Moving iron of a release solenoid that can also be pushed by hand. Datum: outer face of the frame at the fixed core's end; distances along the axis in mm.
- Fixed core: ends at 22, 19.8 diameter, with a conical hollow 17 wide at its mouth and 60° included. Stroke to the core: 10. It must not stick there.
- Lined bush: 20.04 bore, from 56 to 66. It guides the plunger.
- Brass pusher, 6 diameter, runs through the core and must be carried along.
- Push button: M8 thread 16 deep, its face at 91.
- Return spring: 23.8 inside, between 60 and the button.
- Pull 70 to 105 N for 50 ms, or a thumb. Indoors.
- 1,000 a year.

It has to carry flux and is round all over, so it is turned from free-cutting steel, which is soft magnetically and cuts fast.

The body is 19.94 mm and reaches from 32 to 78. Pulled in, it still ends at 68, just past the bush, so it is guided over the whole stroke. The return spring passes round it.

A 60° cone, 6 mm long, enters the core's hollow and brings the pole faces close early in the stroke, when pull is scarce. It is 0.2 mm smaller in radius than the hollow, so the flat rims meet first and the cones cannot wedge.

The pusher is pressed 12 mm deep into the cone's end. At the other end a 10 mm neck leads to a shoulder at 91, where the button seats on an M8 stud, 13 mm long.

The part in build123d (millimetres):

```python
"""Plunger."""

from math import radians, tan
from build123d import *

ORIGIN = (0, 0)
UP = (0, 0, 1)
ON_BASE = (Align.CENTER, Align.CENTER, Align.MIN)
PITCH = {3: 0.5, 4: 0.7, 5: 0.8, 6: 1, 8: 1.25, 10: 1.5, 12: 1.75, 16: 2}
RUN = 0.06
STROKE = 10
YOKE_LENGTH = 60
CORE_D = 20
CORE_LENGTH = 22
TAPPET_D = 6
TAPPET_SEAT = 12
CONE_D, CONE_ANGLE, CONE_LENGTH, CONE_GAP = 17, 60, 6, 0.2  # conical pole faces pull early in the stroke; their rims meet first, so that they can't stick
CONE_SLOPE, PLUNGER_FACE = tan(radians(CONE_ANGLE / 2)), CORE_LENGTH + STROKE
PLUNGER_END = 78
BUTTON_AT = 91
BUTTON_STUD = 13


def outline(corners, plane=Plane.XY):
    """A polygon; a third number rounds that corner."""
    with BuildSketch() as sketch:
        with BuildLine():
            Polyline([corner[:2] for corner in corners], close=True)
        make_face()
        for x, y, radius in (corner for corner in corners if len(corner) == 3):
            fillet(sketch.vertices().sort_by_distance((x, y, 0))[0], radius)
    face = sketch.face()
    return plane * (face if face.normal_at().Z > 0 else -face)


def half_section(corners):
    """Corners (r, z) of a round piece."""
    return outline(corners, Plane.XZ)


def ring(outside, inside=0, at=ORIGIN, z=0):
    with BuildSketch(Plane.XY.offset(z)) as sketch:
        with Locations(at):
            Circle(outside / 2)
            if inside:
                Circle(inside / 2, mode=Mode.SUBTRACT)
    return sketch.sketch


def drill(at, way, d, depth):
    with Locations(Plane(at, z_dir=way)):
        Cylinder(d / 2, depth, align=ON_BASE, mode=Mode.SUBTRACT)


def thread_relief(d, z, way):
    """Two pitches wide from the shoulder at z, so that the shoulder seats."""
    extrude(ring(d + 1, d - 1.6 * PITCH[d], z=z), way * 2 * PITCH[d], mode=Mode.SUBTRACT)


def rod_section(d, z0, z1, edge=0.5):
    """Half section of a plain rod with chamfered ends."""
    r = d / 2
    return half_section([(0, z0), (r - edge, z0), (r, z0 + edge), (r, z1 - edge), (r - edge, z1), (0, z1)])


cone_r, tip = CONE_D / 2 - CONE_GAP, PLUNGER_FACE - CONE_LENGTH
with BuildPart() as plunger:
    revolve(rod_section(CORE_D - RUN, PLUNGER_FACE, PLUNGER_END, 0.3))
    revolve(half_section([(0, tip), (cone_r - CONE_LENGTH * CONE_SLOPE, tip), (cone_r, PLUNGER_FACE), (0, PLUNGER_FACE)]))
    revolve(rod_section(10, YOKE_LENGTH, BUTTON_AT, 0.3))
    revolve(rod_section(8, YOKE_LENGTH, BUTTON_AT + BUTTON_STUD, 1))
    thread_relief(8, BUTTON_AT, 1)
    drill((0, 0, tip), UP, TAPPET_D - 0.2, TAPPET_SEAT + 1)
    drill((0, 0, tip), UP, TAPPET_D, TAPPET_SEAT)

result = plunger.part
```
